A depth camera looks forward from high up in a robot's body. It needs a window that keeps out fingers and drinks and lets its infrared light through.

- The opening in the 3 mm front shell is 100 × 24 mm with round ends, centred 896 mm above the floor.
- The shell's outside is 215 mm ahead of the axle at the centre line and curves gently back toward the sides: an oval of power 3.4, half width 168 mm, depth 144 mm. The window must be flush with it.
- The camera's front face is 206 mm ahead of the axle. Its outermost lens is 32 mm from the centre line and sees 60 degrees to each side.
- Nothing may touch the camera.
- The camera should not be noticeable from outside.
- Yearly need: 3,000.

Polycarbonate in an infrared-clear black grade hides the camera and passes its light, and it stands up to knocks. Injection moulding gives the curved, flush face directly.

The pane fills the opening with about 0.25 mm of gap and is 2 mm thick, so that little material lies in the light's path. A rim about 2.2 mm thick runs round it, which leaves about 47.5 mm clear to each side of the centre. The outermost lens needs less: the pane's inner face is 7 mm ahead of it, and 32 + 7 × tan 60° = 44 mm.

Behind the shell a flange 2.5 mm thick reaches 3 mm past the opening all round. It is bonded to the wall through a 0.15 mm layer, so no screws show. The gate is on this flange, away from the optical area. The flange ends about 3 mm short of the camera.

The model, in CadQuery:

```python
"""High window."""

import math
import cadquery as cq

BODY_ROWS = (
    (160, 197, -221, 220, 0, 2.7, 2.7),
    (225, 193, -213, 220, 0, 2.7, 2.7),
    (330, 188, -199, 220, 0, 2.7, 2.7),
    (520, 182, -160, 220, 20, 2.7, 2.9),
    (700, 177, -110, 218, 45, 2.6, 3.1),
    (880, 169, -60, 215, 70, 2.6, 3.4),
    (960, 164, -42, 214, 78, 2.6, 3.6),
    (1015, 153, -32, 205, 80, 2.6, 3.6),
    (1046, 137, -22, 191, 80, 2.6, 3.6),
    (1062, 120, -8, 178, 84, 2.6, 3.6),
    (1076, 92, 30, 159, 93, 2.6, 3.6),
    (1085, 50, 76, 136, 106, 2.6, 3.6),
)
BODY_LEVELS = (*range(160, 1001, 24), 1020, 1036, 1050, 1062, 1071, 1077, 1081, 1085)
WALL = 3
BOND = 0.15
FLANGE = 3
LEAN = 0.8
PANE_T = 2
FLANGE_T = 2.5
FAR = 300  # beyond every cover
HIGH_WINDOW = (100, 24)
MEMBER_ZS = (420, 660, 896)


def flare(length, width, plane, start, end, true_at, draft):
    """A slot prism that has its given size at true_at, and widens along the plane's normal by its draft."""
    a, b = (2 * (w - true_at) * math.tan(math.radians(draft)) for w in (start, end))
    return (
        cq.Workplane(plane)
        .workplane(offset=start)
        .slot2D(length + a, width + a)
        .workplane(offset=end - start)
        .slot2D(length + b, width + b)
        .loft(ruled=True)
    )


def row_at(rows, z):
    """The sizes at height z, on smooth curves through the rows that never overshoot them."""
    rates = [[(v - u) / (b[0] - a[0]) for u, v in zip(a, b)] for a, b in zip(rows, rows[1:])]
    slopes = [rates[0], *([2 * p * q / (p + q) if p * q > 0 else 0 for p, q in zip(a, b)] for a, b in zip(rates, rates[1:])), rates[-1]]
    k = sum(z > row[0] for row in rows[1:-1])
    h = rows[k + 1][0] - rows[k][0]
    t = (z - rows[k][0]) / h
    return [(1 + 2 * t) * (1 - t) ** 2 * a + t * (1 - t) ** 2 * h * p + t * t * (3 - 2 * t) * b + t * t * (t - 1) * h * q for a, b, p, q in zip(rows[k], rows[k + 1], slopes[k], slopes[k + 1])][1:]


def girth(rows, z, inset):
    """The level outline at z, inset square to the skin. Both halves lean in from the widest line, for draft."""
    a, rear, front, mid, *powers = row_at(rows, z)
    da, dr, df = (inset * math.hypot(1, (v - u) / 4) for u, v in zip(row_at(rows, z)[:3], row_at(rows, z + 4)[:3]))
    a, edges, steps = a - da, [], 16
    for deep, n in zip((rear + dr - mid, front - df - mid), powers):
        lean, spots = math.tan(math.radians(LEAN)) * abs(deep), []  # a faint crease at the parting
        for k in range(steps + 1):
            c, s = math.cos(k * math.pi / steps), abs(math.sin(k * math.pi / steps))
            r = (abs(c) ** n + s ** n) ** (-1 / n)
            spots.append(cq.Vector((a - lean * r * s) * r * c, mid + deep * r * s, z))
        tangents = [cq.Vector(-lean, way * deep, 0) * (math.pi / steps) for way in (1, -1)]
        edges.append(cq.Edge.makeSpline(spots, tangents=tangents, parameters=list(range(steps + 1)), scale=False))
    return cq.Wire.assembleEdges(edges)


def body(inset=0):
    return cq.Workplane(obj=cq.Solid.makeLoft([girth(BODY_ROWS, z, inset) for z in BODY_LEVELS if z <= BODY_LEVELS[-1] - inset]))


def pane(length, width, plane):
    """A pane that lies flush in an opening. It is cored out thinner than its flange, which takes the gate and is bonded behind the wall."""
    flange = (
        cq.Workplane(plane)
        .workplane(offset=180)
        .slot2D(length + 2 * FLANGE, width + 2 * FLANGE)
        .extrude(FAR - 180)
        .intersect(body(WALL + BOND))
    )
    outside = flare(length, width, plane, 185, 250, 190, -0.6).intersect(body()).union(flange)
    rim = PANE_T + 1.6 - 1.4
    core = flare(length - 2 * rim, width - 2 * rim, plane, 185, 250, 190, -0.6).intersect(body(PANE_T))
    return outside.cut(body(WALL + BOND + FLANGE_T)).cut(core)


result = pane(*HIGH_WINDOW, cq.Plane((0, 0, MEMBER_ZS[-1]), (1, 0, 0), (0, 1, 0)))
```
